Under the water joints of a laser source lies a welded steel drip tray, 1.9 mm thick, with a 7.5 mm hole in its floor. Drips must leave through a clear hose of 10 mm bore, which hangs from the tray down through the cabinet's floor, more than 800 mm below. A gland in that floor clamps the hose.

Please design the connection between the hole and the hose. It is welded to the tray's underside and coated together with the cabinet. Electrical gear stands nearby, so the joint must not leak and the hose must not slip off under its own weight. No water may stay behind in the tray because of it. Flow is a few drips, or at worst a slow trickle from a loose fitting, without pressure.

A short piece of tube and a hose clip are all this needs. The tube is S235, so it welds to the steel tray, and it is sawn from stock 10 mm in diameter with a 1 mm wall.

The outside matches the hose's 10 mm bore, and the coat adds 0.1 to 0.2 mm, which tightens the fit a little. The inside is 8 mm, slightly wider than the tray's 7.5 mm hole. The stub therefore sits wholly below the floor and no rim stands up in the tray to hold water back. The weld runs round the outside, where it can be seen and closed completely.

At 25 mm long, it leaves about two diameters of grip for the hose below the weld. A soft hose's bore can stray by more than the coat adds, so this grip alone may not hold the hose. Nor can the gland in the floor: it clamps the hose far below, and the soft length above it can sag and draw off the stub. As drawn, with nothing round the hose, the joint therefore misses the need that the hose must not slip off. A hose clip must be added, halfway down the stub. Push the hose up to the weld first, tighten the clip, then the gland. With the clip, and without pressure, the stub needs no barb or bead. Both ends are sawn square, and their edges are broken by 0.2 to 0.5 mm by hand, so that no burr cuts the hose; the model shows them sharp.

The model, in build123d:

```python
"""Drain stub."""

from build123d import *

X, Y, Z = Vector(1, 0, 0), Vector(0, 1, 0), Vector(0, 0, 1)
DRAIN = (10, 1, 25)


def at(point, up=Z, along=None):
    return Plane(point, x_dir=(X if abs(up.X) < 0.9 else Y) if along is None else along, z_dir=up).location


def pins(points, d, length, up=Z, mode=Mode.ADD):
    with Locations(*[at(p, up) for p in points]):
        Cylinder(d / 2, length, align=(Align.CENTER, Align.CENTER, Align.MIN), mode=mode)


def barrel(d, z0, z1, mode=Mode.ADD):
    pins([(0, 0, z0)], d, z1 - z0, mode=mode)


d, wall, length = DRAIN
with BuildPart() as stub:
    barrel(d, -length, 0)
    barrel(d - 2 * wall, -length, 0, Mode.SUBTRACT)

result = stub.part
```
